Close the bottom of a control box with this piece, and bring three cables in through it. The box is folded from 1.5 mm steel, 96 mm deep and 140 mm wide, with outer corners of 3 mm radius; the floor covers its lower edges. Datum: the middle of the back wall's outer face.

The cable glands are M20 for the pedal, M16 for the mains and M12 for the motor. Their nuts inside are 24, 19 and 15 mm across flats. The motor's lead comes from the front side and from behind the back wall, so it should have the shortest way.

On the back wall, 12 mm above the floor's underside, stand two earth studs, 21 mm either side of the middle. Each has a bare patch 16 mm across that must stay accessible. The box hangs in a welding shop, and 300 are built a year.

The floor has only its own glands to carry, so it takes the box's gauge: 1.5 mm DC01, laser-cut, tumbled, welded on and powder coated. The outline is 96 x 140 mm with 3 mm corners, flush with the folded walls.

The glands stand in one row, 47 mm to the front of the middle. There the M12 nut's corner ends 9 mm short of the nearer earth stud's patch. The M12 hole is closest to the back wall, 18.5 mm from it, because the motor's lead comes from there. The M16 follows at 43.5 mm and the M20 at 72.5 mm. These pitches leave at least 4 mm between the corners of neighbouring nuts.

The holes are 0.3 mm larger than the threads, so the glands drop in and their nuts hold them.

CAD program (CadQuery, mm):

```python
"""Case floor. Its origin is on the underside, 103 mm below the middle of the back wall's outer face; the box's depth runs to -x, and its front side lies on -y."""

import cadquery as cq

HEAD_W = 155
HEAD_X = HEAD_W / 2
CASE_W = 140
CASE_DEPTH = 96
CASE_T = 1.5
CASE_Y = 117
CASE_GAP = 16
CASE_X = -HEAD_X - CASE_GAP
GLANDS = [(-166, 70, 20, 13), (-137, 70, 16, 7), (-112, 70, 12, 6)]  # x, y, thread, cable: pedal, mains, motor
holes = [(x, y, thread + 0.3) for x, y, thread, _ in GLANDS]

end = (
    cq.Workplane("XY")
    .box(CASE_DEPTH, CASE_W, CASE_T, centered=(True, True, False))
    .translate((-CASE_DEPTH / 2, 0, 0))
    .edges("|Z")
    .fillet(2 * CASE_T)
)
for x, y, d in holes:
    end = end.cut(cq.Workplane("XY").moveTo(x - CASE_X, y - CASE_Y).circle(d / 2).extrude(CASE_T))

result = end
```
